The thigh of a small walking robot has a side piece that ties the knee servo's horn to the ankle servo's horn. Datum: knee axis, x along the thigh, z up, y = 0 on the brace's outer face.
- Ankle axis at (51.4, -8.1).
- Two bought horns: arm from y = 0 to 1.5, tapering from 5.6 mm wide at the axis to 3.6 mm at 14.5 mm, where its round end of 1.8 mm radius is centred; 7 mm hub up to y = 4.3. Centre screws are driven from outside. No play.
- The brace backs a 14 mm wide band that runs along x to 37.3, then falls by 30° to the ankle; it leaves the first 8.5 mm from each axis open. It takes 2 x 10 mm countersunk screws at (14, ±4.2), (41.3, 2.5) and (37.1, -4.8), and has a 2.9 mm locating hole, 1.8 mm deep, at (25, 3).
- Either servo may stall at 0.34 N m.
- 60 a year, indoors.

Both horns must sit without play, so each arm is pressed into a pocket 0.04 mm tight a side, and each hub into a bore drilled to 6.9 mm. The pockets point toward each other along the band, which brings each arm between a pair of screws, where the brace backs it. At stall the arm presses on its pocket with about 4 MPa.

The hub's 4.3 mm sets the thickness, 4.5 mm. The outer 3 mm is 16.4 mm wide and the inner 1.5 mm matches the brace's 14 mm. The weakest section is through a pair of screw holes, where 0.34 N m gives about 3 MPa.

A 2.6 mm peg locates the link while the four countersunk screws go in; until the first is in, the link can still turn about the peg. The screw holes are 2.4 mm. At 2.0 mm they would leave a 2 mm screw no clearance: its thread could bite in the link and hold it off the brace. At 2.2 mm, printed walls 0.1 mm too far in would bring that back; 2.4 mm still leaves 2.2 mm. The bores stay open outward for the horns' centre screws.

PLA, printed flat on the outer face with the pockets up, gives the arms' pockets clean walls; the hubs' bores are drilled afterwards. Printed walls can be 0.1 mm out, which is more than the arms' grip of 0.04 mm. So try a horn in a printed pocket first, and set the printer's compensation until the arm has to be pressed in.

CAD program (OpenSCAD, mm):

```openscad
// Double lever link right.
//
// x and z count from the knee axis, as in the brief; the brace's outer face, the brief's y = 0, is at y = 15.5 here.

$fn = 96;

EPS = 0.01;
CLEAR = 2.4;  // clears a 2 mm screw even where the printed walls are 0.1 mm too far in
HEAD = 4.0;
LEAD_IN = 0.3;
PEG = 2.6;  // locating peg, which enters the brace
PEG_LENGTH = 1.5;
HUB = 7.0;
HORN_ARM = 11.5;
ARM_THICK = 1.5;
ARM_LENGTH = 14.5;
ARM_TIP = 1.8;
HORN_GRIP = 0.04;  // a horn's arm is this much tight a side in its pocket
HUB_BORE = 6.9;  // a horn's hub is tight in a drilled bore
SEAT = 4.0;
LEVER_THICK = 4.5;
SCREW_SPREAD = 4.2;  // each side of a horn's arm
THIGH = 52.0;  // knee to ankle
DOG_LEG = 9.0;  // the thigh leaves the knee DOG_LEG above that line
BEND = 30.0;
ANKLE = [THIGH * cos(DOG_LEG), -THIGH * sin(DOG_LEG)];
ELBOW = ANKLE[0] + ANKLE[1] / tan(BEND);
OUTER_STRETCH = -ANKLE[1] / sin(BEND);  // elbow to ankle
THIGH_HALF = 8.2;
BRACE_HALF = 7.0;
PLATE = 3;  // thickness of the wider, outer part
EDGE = 0.6;  // chamfer around the outer face
LEVER_OUT = SEAT + HORN_ARM + LEVER_THICK;
LEVER_SCREW_X = 14.0;
THIGH_PEG = [25.0, 3.0];

// Puts x and y as drawn into x and z; z runs toward -y from the given y.
module side_view(y) {
    translate([0, y, 0]) rotate([90, 0, 0]) children();
}

// At the ankle, with x back along the thigh's outer stretch.
module at_ankle() {
    translate([ANKLE[0], ANKLE[1], 0]) rotate([0, 0, 180 - BEND]) children();
}

module at_both_ends() {
    children();
    at_ankle() children();
}

// A hole that goes in along +z, with a 90 degree mouth of that width a side.
module bore(diameter, depth, mouth) {
    translate([0, 0, -EPS]) {
        cylinder(d = diameter, h = depth + 2 * EPS);
        cylinder(r1 = diameter / 2 + mouth + EPS, r2 = diameter / 2, h = mouth + EPS);
    }
}

module countersunk(depth, diameter = CLEAR) {
    bore(diameter, depth, (HEAD - diameter) / 2);
}

// A pin with a chamfered tip, rooted in the face it stands on.
module stud(diameter, length) {
    translate([0, 0, -EPS]) cylinder(d = diameter, h = length - LEAD_IN + EPS);
    translate([0, 0, length - LEAD_IN])
        cylinder(r1 = diameter / 2, r2 = diameter / 2 - LEAD_IN, h = LEAD_IN);
}

// One stretch of the thigh, from its round end to the outer corner of the elbow.
module stretch_outline(length, half) {
    circle(half);
    translate([0, -half]) square([length + half * tan(BEND / 2), 2 * half]);
}

module chamfered_stretch(length) {
    hull() {
        translate([0, 0, EDGE]) linear_extrude(PLATE - EDGE) stretch_outline(length, THIGH_HALF);
        linear_extrude(PLATE) stretch_outline(length, THIGH_HALF - EDGE);
    }
}

module stretch(length) {
    chamfered_stretch(length);
    translate([0, 0, PLATE - EPS])
        linear_extrude(LEVER_THICK - PLATE + EPS) stretch_outline(length, BRACE_HALF);
}

module horn_outline(length, gap = 0) {
    polygon([
        [0, -2.8 - gap], [length, -ARM_TIP - gap],
        [length, ARM_TIP + gap], [0, 2.8 + gap]
    ]);
    if (gap >= 0) circle(HUB / 2 + gap);
    translate([length, 0]) circle(ARM_TIP + gap);
}

// Takes a horn's arm as a press fit, past a mouth that is wider.
module horn_pocket(length) {
    for (cut = [[-HORN_GRIP, ARM_THICK], [LEAD_IN / 2, LEAD_IN]])
        translate([0, 0, LEVER_THICK - cut[1]])
            linear_extrude(cut[1] + EPS) horn_outline(length, cut[0]);
}

module double_lever_link_right() {
    side_view(LEVER_OUT) {
        difference() {
            union() {
                stretch(ELBOW);
                at_ankle() stretch(OUTER_STRETCH);
            }
            at_both_ends() {
                horn_pocket(ARM_LENGTH);
                bore(HUB_BORE, LEVER_THICK, LEAD_IN);
                for (up = [-SCREW_SPREAD, SCREW_SPREAD])
                    translate([LEVER_SCREW_X, up, 0]) countersunk(LEVER_THICK);
            }
        }
        translate([THIGH_PEG[0], THIGH_PEG[1], LEVER_THICK]) stud(PEG, PEG_LENGTH);
    }
}

double_lever_link_right();
```
